Design the rear cover of a water-cooled 3.5 kW motor built into a pump. It closes the winding space, leads the cable out and keeps the water jacket from sliding off.

Datum: motor axis, z = 0 on the housing's end face, z away from the motor, y towards the cable's exit.
- Housing: bore 149.9 mm, outside 172 mm; M5 threads on a radius of 80.5 mm, at 45° to the axes. Inside, resin starts at z = -5.
- Jacket: a sleeve, 172.2 mm inside and 182 mm outside, that ends at z = 0.
- The winding's leads and terminals fill x = ±12, y = 10 to 47, up to z = 32.
- Cable gland M20 x 1.5, facing +y.
- A thermal switch (M4 stud, 5 mm long, 17 mm hexagon) must feel the motor's heat. An M5 earth screw is also needed.
- A plate behind the motor leaves room to z = 48.
- Up to 80 °C. 1,000 a year.

A flat disc would close the motor, but the terminals stand 32 mm out of it, so the cover needs a hood. Disc and hood in one piece call for a casting, and at 1,000 a year a sand casting in A356 keeps tooling cheap. Aluminium also brings the motor's heat to the thermal switch.

The disc is about 181 mm across, so it overlaps the jacket's end and holds it. A 149.8 mm spigot, 3 mm deep, centres it and stays 2 mm off the resin. The disc is 10 mm thick, spot-faced to 8 mm under the four screws, the switch and the earth screw.

The hood is 60 mm wide and ends at z = 44. With 5 mm walls it leaves 7 mm beyond the terminals. Its top wall is about 8 mm thick at the gland, enough for five turns of M20 x 1.5, with a 30 mm flat milled for the gland's seat.

CAD program (FreeCAD, mm):

```python
"""Motor cover."""

import FreeCAD as App
import Part
from FreeCAD import Vector
from math import cos, radians, sin, tan

DRAFT = 1
STOCK = 3
CAST_FILLET = 3
SPOT_FACE = 2
CORE_D = 150
REGISTER_L = 3
JACKET_D = 182
END_SCREWS = [(80.5 * cos(radians(a)), 80.5 * sin(radians(a))) for a in (45, 135, 225, 315)]
END_COVER_T, HOOD, HOOD_WALL, HOOD_GLAND_Z, MOTOR_SWITCH_DROP = 8, (60, 66, 44), 5, 25, 45
MOTOR_EARTH_AT = (56, 0)
G18, G14 = 9.73, 13.16  # G1/8 and G1/4
PITCH = {3: 0.5, 4: 0.7, 5: 0.8, 6: 1, 8: 1.25, 10: 1.5, 12: 1.75, 16: 2, G18: 0.907, G14: 1.337}
CLEAR = {3: 3.4, 4: 4.5, 5: 5.5, 6: 6.6, 8: 9, 10: 11, 12: 13.5, 16: 18}
Y, Z = Vector(0, 1, 0), Vector(0, 0, 1)


def rounded_rectangle(width, height, radius, y, z):
    """A wire centred on (0, y), at height z."""
    a, b = width / 2, height / 2
    c, d = a - radius, b - radius
    return Part.Wire([
        Part.makeLine(Vector(-c, y - b, z), Vector(c, y - b, z)),
        Part.makeCircle(radius, Vector(c, y - d, z), Z, 270, 360),
        Part.makeLine(Vector(a, y - d, z), Vector(a, y + d, z)),
        Part.makeCircle(radius, Vector(c, y + d, z), Z, 0, 90),
        Part.makeLine(Vector(c, y + b, z), Vector(-c, y + b, z)),
        Part.makeCircle(radius, Vector(-c, y + d, z), Z, 90, 180),
        Part.makeLine(Vector(-a, y + d, z), Vector(-a, y - d, z)),
        Part.makeCircle(radius, Vector(-c, y - d, z), Z, 180, 270),
    ])


def drafted(size, y, start, end, angle=DRAFT):
    """A rounded rectangle (width, height, corner radius) raised along z, narrowing as a pattern does."""
    width, height, radius = size
    inset = (end - start) * tan(radians(angle))
    mouth = rounded_rectangle(width, height, radius, y, start)
    top = rounded_rectangle(width - 2 * inset, height - 2 * inset, radius - inset, y, end)
    return Part.makeLoft([mouth, top], True, True)


def drill(part, d, depth, way, *mouths):
    return part.cut([Part.makeCylinder(d / 2, depth, Vector(*mouth), way) for mouth in mouths])


def tap(part, d, way, *mouths, depth):
    """Blind threads, drilled three pitches deeper."""
    part = drill(part, d, depth, way, *mouths)
    return drill(part, round(d - PITCH[d], 1), depth + 3 * PITCH[d], way, *mouths)


def level_edges(part, z):
    """The edges that lie flat at this height."""
    return [e for e in part.Edges
            if all(abs(p.z - z) < 0.001 for p in [e.CenterOfMass] + [v.Point for v in e.Vertexes])]


COVER_SPIGOT_D = CORE_D - 0.2
COVER_SEAT_D = 11
SWITCH_SEAT_D = 22
GLAND_SEAT_D = 30
GLAND_THREAD = 20


def hood_room():
    width, top, depth = HOOD
    end = depth - HOOD_WALL
    room = drafted((width - 2 * HOOD_WALL, top - 2 * HOOD_WALL - 2, 6), top / 2 - 1, -REGISTER_L - STOCK, end, 2 * DRAFT)
    return room.makeFillet(CAST_FILLET, level_edges(room, end))


def cover_casting():
    """A disc with a hood that takes the winding's leads to the gland."""
    (width, top, depth), face = HOOD, END_COVER_T + SPOT_FACE
    # The disc's draft starts at the casting's back, below the register
    slope = tan(radians(2 * DRAFT))
    back = -REGISTER_L - STOCK
    disc = Part.makeCone(JACKET_D / 2 + back * slope, JACKET_D / 2 - (face - back) * slope, face)
    spigot = Part.makeCylinder(COVER_SPIGOT_D / 2, REGISTER_L, Vector(0, 0, -REGISTER_L))
    hood = drafted((width, top + STOCK, 10), (top + STOCK) / 2, face, depth, 2 * DRAFT)
    cover = disc.fuse(spigot).fuse(hood).removeSplitter()
    # The hood's foot, without the disc's rim, and the hood's top
    foot = [e for e in level_edges(cover, face) if e.Length < JACKET_D]
    cover = cover.makeFillet(CAST_FILLET, foot + level_edges(cover, depth))
    return cover.cut(hood_room())


gland = (0, HOOD[1], HOOD_GLAND_Z)
cover = cover_casting()
cover = drill(cover, GLAND_SEAT_D, 2 * STOCK, Y, gland)
cover = drill(cover, GLAND_THREAD, HOOD[1] / 2, -Y, gland)
cover = drill(cover, CLEAR[5], END_COVER_T, Z, *[(x, y, 0) for x, y in END_SCREWS])
cover = drill(cover, COVER_SEAT_D, HOOD[2] - END_COVER_T, Z, *[(x, y, END_COVER_T) for x, y in END_SCREWS])
cover = drill(cover, SWITCH_SEAT_D, HOOD[2] - END_COVER_T, Z, (0, -MOTOR_SWITCH_DROP, END_COVER_T), (*MOTOR_EARTH_AT, END_COVER_T))
cover = drill(cover, 5, REGISTER_L + END_COVER_T, Z, (*MOTOR_EARTH_AT, -REGISTER_L))
cover = tap(cover, 4, -Z, (0, -MOTOR_SWITCH_DROP, END_COVER_T), depth=6)

result = cover
Part.show(result)
```
